Body holding a centerless grinder's regulating wheel, 205 x 150. Datum: wheel centre; x right, y back along the spindle, z up. The work runs along y, against the wheel's left side.

- Bushes: 75 outside, 66 long, rims 82 x 6, outer faces at y 130 and 321; seals 100 x 10 beyond them.
- Cover at y -135: M8 at x/z -40/142, 122/88, 122/-55; dowels 10 at 40/121, 124/-32.
- Slide face x 138: tilt pin 25 at y 0, z 0; M12 at y ±119, z -10 and 35. Vertical M12 tilt screw at x 160, y 170.
- Motor plate z 183: M12 at x/y 214/176, 414/176, 414/300.
- Dresser seat: 138 from the axis, leaning 15° right; pin 25 lies 60 left, M12 48 left at y ±108. Its 14 mm diamond travels y ±85.
- M6 oil inlet on top, y 225.5; drains 30° right of straight down, y 180, 271.
- M6 guard studs at y 333: x/z 75/76, 210/165.

Wheel load 600 N, wet grit, 120 yearly.

Two bushes must share one line, and the slide, dresser and motor must keep their places to it. I make guard, bearing boss and motor shelf one grey iron sand casting and bore both seats in one set-up. It has 1.1° of draft and 3 mm of stock on the front and rear faces.

The wheel chamber is open on the left for the work. Its right wall is at least 26 mm thick, because the tilt bolts clamp there. The front pair of M12 threads runs through the wall; the rear pair meets solid iron and stays blind.

The boss starts at 72 mm radius and is bored 75 for the bushes and 100 for the seals. Between the bushes it is opened to 84, as a room for oil. A slot 32 mm wide and 202 long lets the diamond reach the wheel over its whole travel. The motor shelf is about 33 mm thick at its thinnest, enough for 23 mm deep M12 threads.

The part in CadQuery (millimetres):

```python
"""Carrier."""

import cadquery as cq

BOTH = (-1, 1)
PITCH = {4: 0.7, 5: 0.8, 6: 1, 8: 1.25, 10: 1.5, 12: 1.75, 16: 2, 24: 3}  # ISO coarse threads
DRAFT, STOCK, CORNER = 1.1, 3, 8.5  # sand castings' draft and machining stock; milled inside corners
GRIND_X = 320
WORK_D = 12
GRIND_D = 305
REG_D = 205
REG_X = GRIND_X + GRIND_D / 2 + WORK_D + REG_D / 2
BUSH_D = 75
BUSH_L = 66
BUSH_RIM = 6
COLLAR_D = 80
THRUST_Y = (130, 321)
HEAD_Y = (-135, 333)
WALL_Y = 118
PARTING_Y = 140
BOSS_R = 72
OIL_ROOM = 84, (THRUST_Y[0] + BUSH_L + 2, THRUST_Y[1] - BUSH_L - 2)  # cored between the bushes
SHELF_Z = 183
PIVOT_X = 783
PIVOT_D = 25
UPPER_X = (-58, 217)
CARRIER_FACE = PIVOT_X + UPPER_X[0] - REG_X
TILT_BOLTS = [(s * 119, z) for s in BOTH for z in (-10, 35)]
TILT_SCREW = (160, 170)
DRESSER_LEAN = 15
ROOF_Z = 138
PIVOT_OFF = -60
PARKED = 85
DIAMOND_SLOT = (100, 155)


def span(half, middle=0):
    return middle - half, middle + half


def zx(points):
    """Points (x, z) in the order of the ZX plane."""
    return [(z, x) for x, z in points]


def block(xs, ys, zs):
    size = [b - a for a, b in (xs, ys, zs)]
    return cq.Workplane("XY").box(*size, centered=False).translate((xs[0], ys[0], zs[0]))


def rod(d, y0, y1):
    return cq.Workplane("ZX", origin=(0, y0, 0)).circle(d / 2).extrude(y1 - y0)


def prism(plane, outline, length, r, draft=0):
    """An outline with corners of radius r, extruded from the plane; with draft it narrows toward the end."""
    sketch = cq.Sketch().face(cq.Wire.makePolygon(outline, close=True)).vertices().fillet(r)
    return plane.placeSketch(sketch).extrude(length, taper=draft)


def holes(plane, points, d, depth):
    return plane.pushPoints(points).circle(d / 2).extrude(-depth, combine=False)


def tap_drill(d, pitch):
    return round(d - pitch + 0.01, 1) if d < 15 else round(2 * (d - pitch)) / 2


def tapped(plane, points, d, depth, drilled=None):
    """Blind threads, with the tap drill's hole under them."""
    pitch = PITCH[d]
    drill = holes(plane, points, tap_drill(d, pitch), drilled or depth + 2.5 * pitch)
    return holes(plane, points, d, depth).union(drill)


def leaning(tool, angle=DRESSER_LEAN):
    return tool.rotate((0, 0, 0), (0, 1, 0), angle)


ANGLE_BOLTS = [(12, s * 108) for s in BOTH]
COVER_SCREWS = [(-40, 142), (122, 88), (122, -55)]
COVER_DOWELS = [(40, 121), (124, -32)]
DOWEL_D = 10
DOWEL_DEPTH = 14
OUTLET_ANGLE = 150
BOSS_PORTS = [(0, sum(THRUST_Y) / 2), (OUTLET_ANGLE, THRUST_Y[0] + 50), (OUTLET_ANGLE, THRUST_Y[1] - 50)]
STANDOFFS = [(75, 76), (210, 165)]
SHELF_BOLTS = [(214, 176), (414, 176), (414, 300)]


def carrier_casting():
    """A guard that opens toward the gap, and the bearing boss with its webs behind."""
    outline = [(-73, 170), (-73, -35), (-40, -73), (147, -73), (147, 111)]
    cavity = [(-130, 155), (-130, -120), (112, -120), (112, 90)]
    shelf = [(15, 55), (55, 25), (135, 124), (195, 124), (222, 146), (440, 146), (440, SHELF_Z + 5.5), (196, SHELF_Z + 5.5), (184, 160), (100, 160)]
    front, back = HEAD_Y[0] - STOCK, HEAD_Y[1] + STOCK
    guard = prism(cq.Workplane("XZ", origin=(0, PARTING_Y, 0)), outline, PARTING_Y - front, 8, DRAFT)
    room = prism(cq.Workplane("ZX", origin=(0, front, 0)), zx(cavity), WALL_Y - front, 12, DRAFT)
    boss = cq.Workplane("ZX", origin=(0, PARTING_Y, 0)).circle(BOSS_R).extrude(back - PARTING_Y, taper=DRAFT)
    rear = prism(cq.Workplane("ZX", origin=(0, PARTING_Y, 0)), zx(shelf), back - PARTING_Y, 6, DRAFT)
    return guard.cut(room).union(boss).union(rear)


# Ends and bearing bores
carrier = (
    carrier_casting()
    .cut(block(span(500), (HEAD_Y[0] - 10, HEAD_Y[0]), span(500)))
    .cut(block(span(500), (HEAD_Y[1], HEAD_Y[1] + 10), span(500)))
    .cut(rod(BUSH_D, WALL_Y, HEAD_Y[1]))
    .cut(rod(OIL_ROOM[0], *OIL_ROOM[1]))
    .cut(rod(COLLAR_D + 20, WALL_Y, THRUST_Y[0] + BUSH_RIM))
    .cut(rod(COLLAR_D + 20, THRUST_Y[1] - BUSH_RIM, HEAD_Y[1]))
)

# the diamond's way to the wheel
slot = [(-16, -PARKED - 16), (16, -PARKED - 16), (16, PARKED + 16), (-16, PARKED + 16)]
slot_plane = cq.Workplane("XY", origin=(0, 0, DIAMOND_SLOT[0]))
carrier = carrier.cut(leaning(prism(slot_plane, slot, DIAMOND_SLOT[1] - DIAMOND_SLOT[0], CORNER)))

# Cover, standoffs and oil ports
front_face = cq.Workplane("XZ", origin=(0, HEAD_Y[0], 0))
back_face = cq.Workplane("ZX", origin=(0, HEAD_Y[1], 0))
carrier = (
    carrier
    .cut(tapped(front_face, COVER_SCREWS, 8, 17))
    .cut(holes(front_face, COVER_DOWELS, DOWEL_D, DOWEL_DEPTH))
    .cut(tapped(back_face, zx(STANDOFFS), 6, 12))
)
for angle, y in BOSS_PORTS:
    port = cq.Workplane("XY", origin=(0, y, BOSS_R - 4))
    spotface = port.circle(16 / 2).extrude(8, combine=False)
    carrier = carrier.cut(leaning(spotface, angle)).cut(leaning(tapped(port, [(0, 0)], 6, 7, drilled=35), angle))

# Tilting face and shelf
tilt_face = cq.Workplane("YZ", origin=(CARRIER_FACE, 0, 0))
shelf_face = cq.Workplane("XY", origin=(0, 0, SHELF_Z))
carrier = (
    carrier
    .cut(block((CARRIER_FACE, 160), span(PARTING_Y), (-100, 120)))
    .cut(block((180, 450), (130, 350), (SHELF_Z, 200)))
    .cut(holes(tilt_face, TILT_BOLTS[:2], 12, 30))
    .cut(tapped(tilt_face, TILT_BOLTS[2:], 12, 20))
    .cut(holes(tilt_face, [(0, 0)], PIVOT_D, 32))
    .cut(holes(cq.Workplane("XY", origin=(0, 0, 165)), [TILT_SCREW], 12, 45))
    .cut(tapped(shelf_face, SHELF_BOLTS, 12, 23))
)

# Leaning roof for the dresser
roof = cq.Workplane("XY", origin=(PIVOT_OFF, 0, ROOF_Z))
carrier = (
    carrier
    .cut(leaning(block((-130, 0), span(PARTING_Y), (ROOF_Z, ROOF_Z + 20))))
    .cut(leaning(holes(roof, [(0, 0)], PIVOT_D, 32)))
    .cut(leaning(holes(roof, ANGLE_BOLTS, 12, 32)))
)

result = carrier
```
